- The oven-side shell of a drop-down glass door. It carries the window, the hinges and the door's inner fittings.
- Datum, door shut: the oven's front frame, the door's middle and the cabinet floor.
- The seal on the frame stands 14 mm high and should be squeezed by 3. It is 16 mm wide, centred 241 mm to each side and 388 mm up.
- The window pane, 430 × 354 × 4 mm, is centred 195 mm up, inside the seal. Its face must stay clear of the frame.
- The outer pane's inner face is 48 mm from the frame.
- Hinge sets sit 259 mm to each side in channels 25 mm wide. Plates 6 mm across in total pass through the shell up to 72 mm high, and a fixed pin 14 mm long passes its lower edge as the door opens.
- The door's lower trim is held by two 3.5 mm tapping screws through the shell's lower edge, 150 mm to each side and 37 mm in front of the frame.
- A door stop 8 mm thick fits between the shell's right side and the oven's upright, 285 mm from the middle. Two M4 screws hold it to the shell, 310 and 322 mm up and 24 mm in front of the frame.
- A dish of 220 N (22.4 kg) may stand on the open window. 250 °C and grease.
- 12,000 a year.

The shell needs a stiff rim, a flat sealing face and a surface that stands heat and grease. It is drawn from 0.8 mm DC01 steel, pierced, and enamelled after its brackets are welded in. On plain DC01, hydrogen from the steel can chip the enamel off. The shell and its brackets must change to DC01EK, an enamelling grade of EN 10209.

The pan is 552 × 443 mm and 36 mm deep. Its face lies 11 mm from the frame, which squeezes the seal by 3 mm, and its rim stops 1 mm short of the outer pane.

The middle is raised 5 mm toward the oven. This step stiffens the face and gives the pane a flat seat, with the glass 2 mm clear of the frame. The opening is 402 × 326 mm, so the pane laps it by 14 mm all round for its silicone bond.

Slots 7 mm wide pass the hinge plates with 0.5 mm on each side. Notches 17 mm wide in the lower edge pass the pin.

The part in CadQuery (millimetres):

```python
"""Inner door panel, door shut.

x = 0 is the door's middle and z = 0 the cabinet floor. y points into the oven; y = 0 lies 26 mm in front of the frame.
"""

from math import radians, tan
import cadquery as cq

T_LINER = 0.8
T_GLASS = 4
CLEAR = 4
M4_CLEAR = 4.5
BOTH = (1, -1)
FACE_Y = -26
PAN_R = 6
GLASS_Y = FACE_Y + T_GLASS
PAN_X, PAN_Y0, PAN_Y1, PAN_Z0, PAN_Z1 = 276, GLASS_Y + 1, 15, 2, 445
PANE_W, PANE_H, PANE_Z, PANE_R, PANE_LAP, STEP_H, STEP_W = 430, 354, 195, 16, 14, 5, 9
STOP_Z = 316
STOP_WALL = 2
STOP_Y = 2
STOP_PITCH = 12
HINGE_X = 259
SLOT_W = 7
SLOT_Z1 = 102
NOTCH_W = 17
NOTCH_DEPTH = 4


def oblong(w, h, r):
    return cq.Sketch().rect(w, h).vertices().fillet(r)


def pan(w, h, r, depth, edge, inset):
    """The solid form of a drawn pan, bottom at PAN_Y1, mouth to the front; inset = 0 is its outside, a thickness its inside."""
    return (
        cq.Workplane("XZ", origin=(0, PAN_Y1 - inset, (PAN_Z0 + PAN_Z1) / 2))
        .placeSketch(oblong(w - 2 * inset, h - 2 * inset, r - inset))
        .extrude(depth - inset)
        .faces(">Y")
        .edges()
        .fillet(edge - inset)
    )


def boss(w, h, r, height, slope, inset=0):
    """The solid form of an emboss on the pan's bottom, from the size of its foot; walls slope degrees off the pull."""
    shrink = inset * tan(radians(45 - slope / 2))
    plane = cq.Plane(origin=(0, PAN_Y1 - inset, PANE_Z), xDir=(1, 0, 0), normal=(0, 1, 0))
    return (
        cq.Workplane(plane)
        .placeSketch(oblong(w - 2 * shrink, h - 2 * shrink, r - shrink))
        .extrude(height, taper=slope)
    )


def door_form(inset):
    form = pan(2 * PAN_X, PAN_Z1 - PAN_Z0, PAN_R, PAN_Y1 - PAN_Y0, 3.2, inset)
    return form.union(
        boss(PANE_W + 2 * STEP_W, PANE_H + 2 * STEP_W, PANE_R + STEP_W, STEP_H, 58, inset)
    )


door = door_form(0).cut(door_form(T_LINER))

window = (
    cq.Workplane("XZ", origin=(0, PAN_Y1 + STEP_H, PANE_Z))
    .placeSketch(oblong(PANE_W - 2 * PANE_LAP, PANE_H - 2 * PANE_LAP, PANE_R))
    .extrude(4, both=True)
)
door = door.cut(window)

for s in BOTH:
    slot = (
        cq.Workplane("XZ", origin=(s * HINGE_X, PAN_Y1, SLOT_Z1 / 2))
        .placeSketch(oblong(SLOT_W, SLOT_Z1, 1))
        .extrude(4, both=True)
    )
    notch = cq.Workplane("XY", origin=(s * HINGE_X, PAN_Y0, 0)).box(
        NOTCH_W, PAN_Y1 - PAN_Y0, PAN_Z0 + NOTCH_DEPTH, centered=(True, False, False)
    )
    door = door.cut(slot).cut(notch)

trim_screws = (
    cq.Workplane("XY", origin=(0, -11, PAN_Z0))
    .pushPoints([(s * 150, 0) for s in BOTH])
    .circle(CLEAR / 2)
    .extrude(3, both=True)
)
stop_screws = (
    cq.Workplane("YZ", origin=(PAN_X + STOP_WALL, STOP_Y, STOP_Z))
    .pushPoints([(0, s * STOP_PITCH / 2) for s in BOTH])
    .circle(M4_CLEAR / 2)
    .extrude(4, both=True)
)

result = door.cut(trim_screws).cut(stop_screws)
```
